Job: join a covered belt slide to the table above it. 400 a year. Datum: u along travel, v across, from the middle; z = 0 on the carriage blocks.

- Four blocks at u ±42, v ±25, with M3 threads ±7.5 and ±10 from each centre.
- Fixed cover overhead: roof underside z 11, lips down to z 7.8 at v 48.5 to 57, top z 14.
- Table underside at z 16, 5.5 holes at u ±45, v ±63.
- Belt block below: M3 threads at u ±19.5, v 13.1. Its clamp and screws rise to z 7 within u ±12, v 1 to 17.
- The belt's free run passes at v -9.5, top edge z -0.5.
- At full overrun a 23 mm pulley flange, top z 1.4, has its axis at u 73, or 71 after belt adjustment.
- Home flag on the end u = -60: 3.4 holes at v 33 and 40, z 3.5.

Load: 8 kg, and 295 N down at u 61.5, v 65.

The table sits above a cover that never moves, so the load has to go round it. A 7 mm plate lies on the blocks, and a 10 mm wide ear along each side rises to z = 16. The ears start at v = 58, 1 mm outside the cover.

The off-centre press puts 295/4 x (1 + 61.5/42 + 65/25) = 373 N on the nearest block and lifts the opposite one, so every block gets four M3 screws. Their heads are sunk 2 mm and pass under the cover's roof.

It is milled from 6061 plate, from above and then faced below. Grooves 1.5 deep give the cover's lips and the belt's free run more air. A 30 x 21.5 window makes room for the belt clamp and its screw heads. The notch at the rear end, 8 long and 26 wide, passes the pulley flange on overrun. M5 threads in the ears are 11 deep.

CAD program (build123d, mm):

```python
"""Y saddle."""

import math
from build123d import *

LEFT = (-1, 0, 0)
BOTH = (-1, 1)
PITCH = {3: 0.5, 4: 0.7, 5: 0.8, 6: 1, 8: 1.25}
CLEARANCE = {3: 3.4, 4: 4.5, 5: 5.5, 6: 6.6}
COUNTERBORE = {3: 6.2, 4: 8, 5: 9.5}
RAIL_V = 25
BELT_PITCH = 3
PULLEY_TEETH = 20
BELT_R = PULLEY_TEETH * BELT_PITCH / (2 * math.pi)
BELT_BACK = 0.8
BELT_SQUEEZE = 0.25
CLAMP_BACK = BELT_R + BELT_BACK - BELT_SQUEEZE
RAILS = {12: dict(high=8, pitch=25, top=13, gap=3, wide=27, long=34.7, holes=(15, 20), deep=3.5),
         15: dict(high=10, pitch=40, top=16, gap=4, wide=32, long=42.1, holes=(20, 25), deep=4)}  # miniature profile rails
BELT_BLOCK_T = 6
BELT_BLOCK_SCREWS = 19.5
FLAG_HOLES = (9, 16)
Y_SEAT = 8
Y_RELIEF, Y_COVER_WAY, Y_BELT_WAY = 1.5, 11, 6  # depth and widths of the saddle's grooves
Y_SENSOR_V = 24
Y_NOTCH = (8, 26, 4)  # length, width and corner of the saddle's notch, which passes the pulley's flange on overrun
Y_AT = 137
Y_BLOCKS = 42
Y_SADDLE_L, Y_SADDLE_T, Y_EAR_V, Y_EAR_W, Y_EAR_H = 120, 7, 63, 10, 16


def seats(way, points):
    """Places on a joint face, z toward the screws' heads."""
    return [Plane(point, z_dir=way).location for point in points]


def lifted(places, by):
    return [place * Pos(0, 0, by) for place in places]


def within(frame, places):
    return [frame.inverse() * place for place in places]


def under(frames, places):
    return [frame * place for frame in frames for place in places]


def block_seats(size):
    along, across = RAILS[size]["holes"]
    return [Pos(u * along / 2, v * across / 2, RAILS[size]["top"]) for u in BOTH for v in BOTH]


Y_SADDLE = Pos(Y_AT, 0, Y_SEAT + RAILS[12]["top"])
FLAG_SCREWS = seats(LEFT, [(0, y, 3.5) for y in FLAG_HOLES])
BELT_BLOCK_HOLES = [Pos(u * BELT_BLOCK_SCREWS, CLAMP_BACK + BELT_BLOCK_T / 2, 0) for u in BOTH]
Y_BLOCK_PLACES = [Pos(Y_AT + u * Y_BLOCKS, v * RAIL_V, Y_SEAT) for v in BOTH for u in BOTH]
Y_FLAG = Pos(-Y_SADDLE_L / 2, Y_SENSOR_V, 0)
TABLE_SCREWS = [Pos(u * 45, v * Y_EAR_V, 0) for u in BOTH for v in BOTH]


def box(x0, x1, y0, y1, z0, z1, mode=Mode.ADD):
    with Locations(((x0 + x1) / 2, (y0 + y1) / 2, (z0 + z1) / 2)):
        Box(abs(x1 - x0), abs(y1 - y0), abs(z1 - z0), mode=mode)


def rod(d, z0, z1, places=(Pos(),), mode=Mode.ADD):
    with Locations(*lifted(places, (z0 + z1) / 2)):
        Cylinder(d / 2, abs(z1 - z0), mode=mode)


def bore(d, z0, z1, places=(Pos(),)):
    rod(d, z0, z1, places, Mode.SUBTRACT)


def tap(places, m, depth, through=False):
    """Threads under a joint face; a blind one is drilled on past its thread."""
    bore(m, 0, -depth, places)
    if not through:
        bore(round(m - PITCH[m], 1), 0, -depth - 1.6 * PITCH[m], places)


def clear(places, m, thickness, grip=None):
    """Clearance holes above a joint face, counterbored down to grip."""
    bore(CLEARANCE[m], 0, thickness, places)
    if grip:
        bore(COUNTERBORE[m], grip, thickness, places)


def area(x0, x1, y0, y1, mode=Mode.ADD, r=0):
    """A rectangle by its edges, used inside a BuildSketch."""
    with Locations(((x0 + x1) / 2, (y0 + y1) / 2)):
        RectangleRounded(abs(x1 - x0), abs(y1 - y0), r, mode=mode) if r else Rectangle(abs(x1 - x0), abs(y1 - y0), mode=mode)


wide = Y_EAR_V + Y_EAR_W / 2
with BuildPart() as saddle:
    box(-Y_SADDLE_L / 2, Y_SADDLE_L / 2, -wide, wide, 0, Y_SADDLE_T)
    for s in BOTH:  # the ears rise beside the cover
        box(-Y_SADDLE_L / 2, Y_SADDLE_L / 2, s * (wide - Y_EAR_W), s * wide, 0, Y_EAR_H)
        box(-Y_SADDLE_L / 2, Y_SADDLE_L / 2, s * (wide - Y_EAR_W - Y_COVER_WAY), s * (wide - Y_EAR_W), Y_SADDLE_T - Y_RELIEF, Y_SADDLE_T, Mode.SUBTRACT)
    box(-Y_SADDLE_L / 2, Y_SADDLE_L / 2, -BELT_R - Y_BELT_WAY / 2, Y_BELT_WAY / 2 - BELT_R, 0, Y_RELIEF, Mode.SUBTRACT)  # the belt's free run passes here
    with BuildSketch():  # the belt clamp's screws lie in this window
        area(-15, 15, -2, 19.5, r=3.5)
        area(Y_SADDLE_L / 2 - Y_NOTCH[0], Y_SADDLE_L, -Y_NOTCH[1] / 2, Y_NOTCH[1] / 2, r=Y_NOTCH[2])
    extrude(amount=Y_SADDLE_T, mode=Mode.SUBTRACT)
    clear(within(Y_SADDLE, under(Y_BLOCK_PLACES, block_seats(12))) + BELT_BLOCK_HOLES, 3, Y_SADDLE_T, 5)
    tap(lifted(TABLE_SCREWS, Y_EAR_H), 5, 11)
    tap(under([Y_FLAG], FLAG_SCREWS), 3, 6)

result = saddle.part
```
